Design the moving half of a door hinge for a benchtop vacuum chamber used indoors; each door weighs 7 kg, has its centre 200 mm from the pins and hangs on two hinges 241 mm apart, and 150 doors are built a year. Measured from the axis of the 4 mm pin, the door's edge lies 5 mm to the side and runs 16 mm forward, the last 0.8 mm chamfered, with M4 threads 9 mm forward at heights 0 and ±17 mm; the fixed half has knuckles above and below a 26 mm gap, reaching 4.7 mm from the axis, with a 0.8 mm washer on the lower one, and already gives the pin its float. At 135 degrees two fixed stops, 21 to 25.5 mm above and below the middle and up to 9.9 mm from the axis, meet a plane 1.5 mm from the axis with 375 N each.

This half carries the door on the pin and takes the blow of the stops. It is milled from 7075-T6 and anodised.

One central knuckle, 25 mm long, fills the gap with the washer and leaves 0.2 mm of play. Its bore is a round 4.1 mm, since the float lies in the other half. The door's weight pulls sideways with 69 x 200 / 241 = 57 N at each hinge, and at the stops the pin also balances 2 x 375 N, so it sees at most (57 + 750) / (4 x 25) = 8 MPa.

The plate is 3.5 mm thick and 15 mm wide, so it ends just short of the door's chamfer. Above and below the knuckle it is cut back to 5 mm from the axis, which clears the fixed knuckles by 0.3 mm when the pin sits at the rear of its float. The stops land on what remains, where the door's edge lies directly behind. There the plate is squeezed, at 375 / (4.8 x 4.5) = 17 MPa, and not bent. Beside the knuckle it is bent, since the pin pulls away from the door's edge with up to 57 + 750 = 807 N, 9 mm from the line of the screws. If only the knuckle's 25 mm of width carries this, less the 4.3 mm screw hole, the stress is 807 x 9 / (20.7 x 3.5² / 6) = 172 MPa, about a third of the yield strength of 7075-T6, so the plate holds.

The part in FreeCAD (millimetres):

```python
"""Door leaf."""

import FreeCAD as App
import Part
from FreeCAD import Vector

X, Z = Vector(1, 0, 0), Vector(0, 0, 1)
CLOSE_HOLE = {3: 3.2, 4: 4.3}
WASHER_T = {4: 0.8, 5: 1, 6: 1.6, 8: 1.6}
HINGE_OFF = 5
HINGE_LONG = 51
HINGE_HOLES = (-17, 0, 17)
LEAF_T = 3.5
LEAF_W = 15
LEAF_HOLE = 9
LEAF_NOTCH = 5
KNUCKLE_D, KNUCKLE_R, KNUCKLE_GAP = 9, 4, 26
THRUST_T = WASHER_T[4]
PIN_SLOT = 4.1
LEAF_FACE, DOOR_KNUCKLE = HINGE_OFF - LEAF_T, (THRUST_T - KNUCKLE_GAP / 2, KNUCKLE_GAP / 2 - 0.2)


def block(xs, ys, zs):
    size = [abs(v[1] - v[0]) for v in (xs, ys, zs)]
    return Part.makeBox(*size, Vector(min(xs), min(ys), min(zs)))


def span(size, middle=0):
    return middle - size / 2, middle + size / 2


def holes(shape, d, places, way, depth):
    return shape.cut([Part.makeCylinder(d / 2, depth, Vector(*p), way) for p in places])


def leaf(way, notches):
    """A hinge leaf that lies toward way in y, notched for its mate's knuckles; the pin is the z axis."""
    knuckle = block(span(KNUCKLE_D), span(KNUCKLE_D), span(HINGE_LONG))
    # the corner that runs into the leaf stays square
    corners = [
        e for e in knuckle.Edges
        if e.BoundBox.ZLength > HINGE_LONG / 2
        and not (e.CenterOfMass.x > 0 and e.CenterOfMass.y * way > 0)
    ]
    knuckle = knuckle.makeFillet(KNUCKLE_R, corners)
    plate = block((LEAF_FACE, HINGE_OFF), (0, way * LEAF_W), span(HINGE_LONG))
    shape = knuckle.fuse(plate).removeSplitter()
    for zs in notches:
        shape = shape.cut(block(span(2 * HINGE_OFF), span(2 * LEAF_NOTCH), zs))
    return holes(shape, CLOSE_HOLE[4], [(LEAF_FACE, way * LEAF_HOLE, z) for z in HINGE_HOLES], X, LEAF_T)


half = leaf(-1, zip(span(HINGE_LONG), DOOR_KNUCKLE))
half = holes(half, PIN_SLOT, [(0, 0, -HINGE_LONG / 2)], Z, HINGE_LONG)

result = half.removeSplitter()
Part.show(result)
```
